Design the outer half of a rear wheel rim for a model kart. There are two on each kart, so 400 a year, and club leaders take them off to change tyres.

Work from the hub's flat outer face, which is also the tyre's mid-plane. The hub has three thread-forming holes for M1.6 × 6 screws on a 3 mm radius, each needing about 4 mm of screw. The 2 mm axle sticks out 0.45 mm.

The tyre's bore is 11.4 mm and reaches 7.5 mm outboard. At the mid-plane it has a V-shaped ridge 0.5 mm high, half of it on your side. Midway between the screws it has three keys, 1.6 mm wide and 1.6 mm long, standing 0.45 mm into the bore. A wheel held at full throttle puts 0.028 N m through them.

This half must trap the tyre, drive it and come off with one key. It is a cup: a 2 mm floor against the hub and a barrel 11.44 mm outside, a light press in the tyre. The barrel ends 0.4 mm beyond the tyre as a lip.

With a 2 mm floor, a 6 mm screw puts 4 mm into the hub. The barrel's 9.4 mm bore leaves room for the screw heads and the key. A 2.2 mm centre hole clears the axle's end.

The edge at the hub is bevelled by 0.55 mm, so the tyre's ridge is caught when the halves close. Three slots, 1.8 mm wide and 1.8 mm long, take the keys with 0.2 mm to spare. The held wheel puts about 1.7 N on each key, so the press fit needn't carry the drive.

It prints in PLA on its floor, and the barrel rises straight up without support.

CAD program (build123d, mm):

```python
"""Rear rim. The outer half of the rear rim, screwed to the hub."""

from build123d import *

PLAY = 0.2
PRESS = 0.04
CLEAR_D = 1.8
RIM_D, RIM_BORE, RIM_LIP = 11.4, 9.4, 0.4
REAR_W = 15
RIM_FLOOR, RIM_SCREW_R, RIM_SCREWS = 2, 3, 3
BEAD_SEAT = 0.55
KEY_W = 1.6
AXLE_D = 2
ON_BASE = (Align.CENTER, Align.CENTER, Align.MIN)


def outline(points, mode=Mode.ADD):
    """A polygon through points, in the current sketch."""
    face = Face(Wire.make_polygon([Vector(p) for p in points]))
    add(face if face.normal_at().Z > 0 else -face, mode=mode)


def turned(profile):
    """A solid of revolution about Z, from (radius, z) points."""
    with BuildPart() as part:
        with BuildSketch(Plane.XZ):
            outline(profile)
        revolve(axis=Axis.Z)
    return part.part


end, outer, bore = REAR_W / 2 + RIM_LIP, (RIM_D + PRESS) / 2, AXLE_D / 2 + 0.1
with BuildPart() as rim:
    add(turned([(bore, 0), (outer - BEAD_SEAT, 0), (outer, BEAD_SEAT), (outer, end), (RIM_BORE / 2, end), (RIM_BORE / 2, RIM_FLOOR), (bore, RIM_FLOOR)]))
    with PolarLocations(RIM_SCREW_R, RIM_SCREWS):
        Cylinder(CLEAR_D / 2, RIM_FLOOR, align=ON_BASE, mode=Mode.SUBTRACT)
    with PolarLocations(RIM_D / 2, RIM_SCREWS, start_angle=180 / RIM_SCREWS):       # slots for the tyre's keys
        Box(2 * BEAD_SEAT, KEY_W + PLAY, RIM_FLOOR - PLAY, align=ON_BASE, mode=Mode.SUBTRACT)

result = rim.part
```
